This is the middle length of a drone's landing skid, which joins a front leg to a rear leg on rough ground. From its midpoint, the legs' tubes, 25 mm outside and 19 mm in bore, end square at 228 mm fore and aft on the same axis and bend upward from 431 mm; a spigot 18.7 mm in diameter stands 50 mm out of each leg towards the middle, and a rubber sleeve stretched over each joint reaches 88 mm inward. In the worst landing one skid comes down on a stone at its midpoint with 800 N; 200 a year are needed.

The piece continues the line of the legs, so straight 25 mm tube, sawn square to 456 mm, is all that it takes. The spigots and sleeves need the same outside and bore as the legs, and the stone decides whether that wall is enough.

Treated as a beam held where the legs turn up, the skid sees 800 × 862 / 4 = 172 N m at its middle. With a 3 mm wall the section is 1,022 mm³ and the stress 169 MPa, against about 240 MPa at which 6061-T6 yields. A 1.5 mm wall would see 281 MPa and stay bent.

The 19 mm bore leaves 0.15 mm round the spigot, a fair gap for adhesive. There are no cross holes, so nothing weakens the tube where the stone hits.

The model, in build123d:

```python
"""Skid tube, lying along z from one end; the midpoint that the brief measures from is at z = 228."""

from build123d import *

LEG_D = 25
LEG_WALL = 3
SKID_JOINT = 228
UP = (0, 0, 1)
BASE = (Align.CENTER, Align.CENTER, Align.MIN)


def rod(at, way, d, length, mode=Mode.ADD):
    with Locations(Plane(at, z_dir=way)):
        Cylinder(d / 2, length, align=BASE, mode=mode)


def hole(at, way, d, depth):
    rod(at, way, d, depth, Mode.SUBTRACT)


d = LEG_D
bore = LEG_D - 2 * LEG_WALL
length = 2 * SKID_JOINT

with BuildPart() as tube:
    Cylinder(d / 2, length, align=BASE)
    hole((0, 0, 0), UP, bore, length)

result = tube.part
```
